Design the plate that joins a 1.48 kg indoor quadcopter to one of its four foam feet. Distances run out from the aircraft's axis and heights up from its datum plane: the leg lies against a flat 2 mm upright that ends at -64 mm and reaches 76 mm out, and is held by two M3 screws 69 mm out at heights of -37 and -49 mm. The foot has a 1.5 mm slit from 62 to 104 mm out, open at the top at -75 mm and 33 mm deep, and its sole is at -122 mm, where a drifting landing can push sideways, square to the plate, with 15 N; twenty are needed a year.

A side push bends the plate across its thinnest direction, so strength matters more than anything else. The slit fixes 1.5 mm, and I use 7075-T6, laser-cut flat, brushed and anodised.

The worst section runs through the lower screw hole, 73 mm above the sole. The leg is 14 mm wide there, 10.8 mm net, so 15 N gives 15 × 73 / (10.8 × 1.5² / 6) = 270 MPa, against a yield of about 500 MPa.

Below the upright the outline widens to 36 mm, giving the foam a long edge and broad faces to glue to. Less metal is needed inside the foot, so a 28 x 24 mm window with 5 mm corners lightens it. The 4 mm strips beside the window see about 185 MPa under the same push. Outer corners are rounded to 3 mm.

The part in CadQuery (millimetres):

```python
"""Leg. Lies flat: x is r and y is the height."""

import cadquery as cq

M3_CLEAR = 3.2
UPRIGHT_EAR = 76
EAR_TOP = -32
LEG_IN, LEG_OUT, LEG_KNEE, LEG_BOTTOM, LEG_T = 62, 98, -64, -108, 1.5
LEG_SCREWS = [(69, -37), (69, -49)]
LEG_WINDOW, LEG_WINDOW_Z = (28, 24), -92
FOOT_TOP = -75

outline = [
    (LEG_IN, EAR_TOP),
    (LEG_IN, LEG_BOTTOM),
    (LEG_OUT, LEG_BOTTOM),
    (LEG_OUT, FOOT_TOP - 2),
    (UPRIGHT_EAR, LEG_KNEE),
    (UPRIGHT_EAR, EAR_TOP),
]
window = (
    cq.Workplane("XY")
    .center((LEG_IN + LEG_OUT) / 2, LEG_WINDOW_Z)
    .rect(*LEG_WINDOW)
    .extrude(LEG_T)
    .edges("|Z")
    .fillet(5)
)

leg = (
    cq.Workplane("XY")
    .polyline(outline)
    .close()
    .extrude(LEG_T)
    .edges("|Z")
    .fillet(3)
    .cut(window)
    .faces(">Z")
    .workplane(origin=(0, 0, 0))
    .pushPoints(LEG_SCREWS)
    .hole(M3_CLEAR)
)

result = leg
```
